This plate lies on a robot's chassis, carries its column and holds the electronics. 100 a year.

Datum: plate centre, front −y.
- Chassis: M8 screws at x = ±143, y = −280, 0, 280; its flanges span |x| = 118 to 162.
- Column foot, 296 × 160 around (0, −108): M8 bolts from above at x = ±131, y = −170, −108, −46. Forward moment 190 N m.
- M5 posts: (±153.4, 11.4), (±171.2, 266.4), (±200, −300).
- M4 screws for units: x = ±13 and ±119 at y = 50 and 130; (±100, −290) from below, (−121, 230), (−7, 230), (13, 240), (119, 240), (222, 70), (222, 190).
- Fan at (0, 314), duct 57, M4 at (−25, 289), (25, 339). Air should pass mainly there.
- Cables pass at (±70, −6), 80 × 26 each.
- Room: octagon with corners (±227, ±400), (±300, ±310), less a 1.5 sheet.

The plate passes the column's moment into the chassis and serves as a threaded base for everything else. It is 10 mm 6061, laser-cut, then drilled and tapped, with a small chamfer on the edges, which isn't drawn.

The column's bolts lie right over the flanges and only 12 mm inboard of the two rows of chassis screws, but the nearest screws are 46 mm behind the rear bolts. Tipping about the foot's front edge, the rear bolts are 142 mm away and pull with 190,000 × 142 / (2 × (18² + 80² + 142²)) = 0.50 kN each. The chassis screws at y = 0 then hold up to 190,000 / (2 × 188) = 505 N each, which bends the plate with about 23 N m a side. In a strip 60 mm wide that is 23 MPa, so the plate hardly bends. Ten millimetres give M8 a thread longer than its diameter, and no nuts are needed underneath.

All posts and units screw into tapped holes too, so every unit can be changed from its own side. Only the six chassis holes are clear, at 9 mm.

The outline keeps 6 mm inside the octagon, which leaves 4.5 mm to the sheet. Apart from the two cable slots and the fan's hole the plate is closed. Left open, the slots would pass 3870 mm² together and the duct only 2550, so much of the air that the fan lifts would fall back through them. Each slot therefore gets a plug of flame-retardant foam, 80 × 26 and 20 thick, slit from one long side and pushed in round the cables once they are laid. The slot's rubber edge guard leaves 77 × 23, so it squeezes the plug by 3 mm and holds it. The gap round the plate's edge lies outside the wall that encloses the fan's air below and ends 0.5 mm under the plate, so hardly any air falls back there, and it passes mainly at the fan.

CAD program (CadQuery, mm):

```python
"""Deck plate."""

import math
import cadquery as cq

BOTH = (-1, 1)
CLEAR = {2: 2.4, 2.5: 2.9, 3: 3.4, 4: 4.5, 5: 5.5, 6: 6.6, 8: 9, 10: 11}
DECK_Z = 316.5
DECK_PLATE_T = 10
DECK_TOP = 398
DECK_LOWER = (227, 400, 300, 310)
DECK_SCREWS = [(i * 143, y) for i in BOTH for y in (-280, 0, 280)]
COLUMN_W = 336
COVER_T = 2
COLUMN_BACK = -66
HOOD_FLARE = 4
CLIP_Y = (10, 265)
FOOT_BOLTS = [(i * 131, y) for i in BOTH for y in (-170, -108, -46)]


def corners(a, b, x=0, y=0):
    return [(x + i * a / 2, y + j * b / 2) for i in (-1, 1) for j in (-1, 1)]


def mirrored(half):
    """A whole outline from its right half, which runs from the bottom up."""
    return [*half, *((-x, y) for x, y in half[::-1])]


DECK_FACE = DECK_Z + DECK_PLATE_T
UNITS = {  # size and place
    "Arm supply": ((190, 100, 46), cq.Location((0, -290, DECK_Z), (180, 0, 0))),
    "Lift driver": ((96, 64, 36), cq.Location((-66, 50, DECK_FACE))),
    "Logic supply": ((96, 64, 32), cq.Location((66, 50, DECK_FACE))),
    "Computer": ((104, 104, 68), cq.Location((-64, 230, DECK_FACE))),
    "Ethernet switch": ((96, 70, 28), cq.Location((66, 240, DECK_FACE))),
    "Brake supply": ((110, 56, 30), cq.Location((222, 130, DECK_FACE), (0, 0, 90))),
    "Arm controller": ((96, 56, 30), None),
}
CONTROLLER_AT = [cq.Location((i * 66, 130, DECK_FACE)) for i in BOTH]
FAN_AT, FAN_D, FAN_HOLES = (0, 314), 57, 50  # middle, duct and hole spacing; the air rises through the fan


def spot(place, x, y=0):
    """Where a point of a placed piece lies on the plate."""
    return (place * cq.Location((x, y, 0))).toTuple()[0][:2]


def unit_holes(piece):
    size, _ = UNITS[piece]
    return [(i * (size[0] / 2 + 5), 0) for i in BOTH]


def holes_under(*pieces):
    return [spot(UNITS[p][1], x, y) for p in pieces for x, y in unit_holes(p)]


def octagon(ax, ay, bx, by):
    return mirrored([(ax, -ay), (bx, -by), (bx, by), (ax, ay)])


def hood_x(y):
    """Half the width at y of the hood behind the column, whose clips are screwed to four of the posts."""
    return COLUMN_W / 2 + (y - COLUMN_BACK) * math.tan(math.radians(HOOD_FLARE))


CLIPS = [
    cq.Location((i * hood_x(y), y, DECK_TOP), (0, 0, 90 - i * (90 + HOOD_FLARE))) * cq.Location((-COVER_T, 0, 0))
    for i in BOTH for y in CLIP_Y
]
CLIP_FOOT = -18
POSTS = [*(spot(c, CLIP_FOOT) for c in CLIPS), (-200, -300), (200, -300)]
DECK_WAYS, DECK_WAY = ((-70, -6), (70, -6)), (80, 26)  # cable ways, each closed round its cables by a slit foam plug

part = (
    cq.Workplane("XY")
    .polyline(octagon(*DECK_LOWER)).close()
    .offset2D(-6, "intersection")
    .extrude(DECK_PLATE_T)
    .edges("|Z").fillet(5)
)
part = part.cut(cq.Workplane("XY").pushPoints(DECK_WAYS).slot2D(*DECK_WAY).extrude(DECK_PLATE_T))
part = part.cut(cq.Workplane("XY").moveTo(*FAN_AT).circle(FAN_D / 2).extrude(DECK_PLATE_T))

controllers = [spot(p, x, y) for p in CONTROLLER_AT for x, y in unit_holes("Arm controller")]
small = [
    *holes_under("Arm supply", "Lift driver", "Logic supply", "Computer", "Ethernet switch", "Brake supply"),
    *controllers,
    *corners(FAN_HOLES, FAN_HOLES, *FAN_AT)[::3],
]
for d, places in ((CLEAR[8], DECK_SCREWS), (8, FOOT_BOLTS), (5, POSTS), (4, small)):
    part = part.cut(cq.Workplane("XY").pushPoints(places).circle(d / 2).extrude(DECK_PLATE_T))

result = part
```
